- Half of the secondary of a 5000:5 A current transformer. It works in parallel with an equal half on the other side of the ring, and they share 5 A.
- Wound on a taped core, 20.7 x 8.1 mm in section with 0.8 mm edge radii. The ring's middle line is 309.5 x 133.5 mm with R20 corners.
- The tape starts 27 mm from the middle of each short side; keep 6 mm of it free.
- Later cast into limbs 38.1 mm deep and 30.5 wide or more, with at least 4 mm of insulation outside the copper.
- The busbar may lie at either end of the window, and its stray flux must not saturate the core there.
- The core twists inside when the ring is opened.
- Class 180; at most 3.5 A/mm² at 5 A with the busbar centred.

A coil whose turns all carry one current cannot balance a bar at one end of the window. So this half is two sections side by side, in parallel, each with the full turns; the one nearer the bar takes more current. Each has 996 turns: 1000, less four for the magnetising current.

The wire is 0.71 mm enamelled copper. With the bar centred, current density is 2.5/(2 x 0.396) = 3.2 A/mm². Each section has five layers, 0.79 mm over the enamel, each under 0.05 mm polyimide film, 4.2 mm in all. A layer of 200 turns takes 158 mm, and the tightest, inside the corner, has about 167.

The outside is 29.1 x 16.5 mm, which leaves 4.5 mm on the broad faces for insulation. The coil starts 33 mm from the middle of the short sides. A shuttle winds it on the ring, without varnish, which would stiffen it against the twist.

CAD program (CadQuery, mm):

```python
"""Winding."""

import cadquery as cq

LENGTH = 340
HEIGHT = 165
WINDOW_L = 279
WINDOW_H = 102
END_W, LIMB_H = (LENGTH - WINDOW_L) / 2, (HEIGHT - WINDOW_H) / 2
CORE_W, CORE_T = 19.1, 6.5
CORE_Y, CORE_Z = (LENGTH - END_W) / 2, (HEIGHT - LIMB_H) / 2
CORE_R = 20
TAPE_T = 0.8
WINDING_T = 4.2
WINDING_R = 1  # corners of the room that the turns fill; the coil's own are rounder
TAPE_END, WINDING_END = 27, 33  # from the middle of each short side
COIL_T = TAPE_T + WINDING_T


def ring(cover, radius, end):
    """The core's ring grown by cover; only what lies above the height end."""
    half = CORE_T / 2 + cover
    width = CORE_W + 2 * cover
    window = (
        cq.Workplane("XY")
        .box(2 * width, 2 * (CORE_Y - half), 2 * (CORE_Z - half))
        .edges("|X")
        .fillet(CORE_R - half)
    )
    above = cq.Workplane("XY", origin=(0, 0, end)).box(
        2 * width, 2 * LENGTH, HEIGHT, centered=(True, True, False)
    )
    return (
        cq.Workplane("XY")
        .box(width, 2 * (CORE_Y + half), 2 * (CORE_Z + half))
        .edges("|X")
        .fillet(CORE_R + half)
        .cut(window)
        .faces("<X or >X")
        .edges()
        .fillet(radius)
        .intersect(above)
    )


TAPED = ring(TAPE_T, TAPE_T, TAPE_END)
WOUND = ring(COIL_T, WINDING_R, WINDING_END)

result = WOUND.cut(TAPED)
```
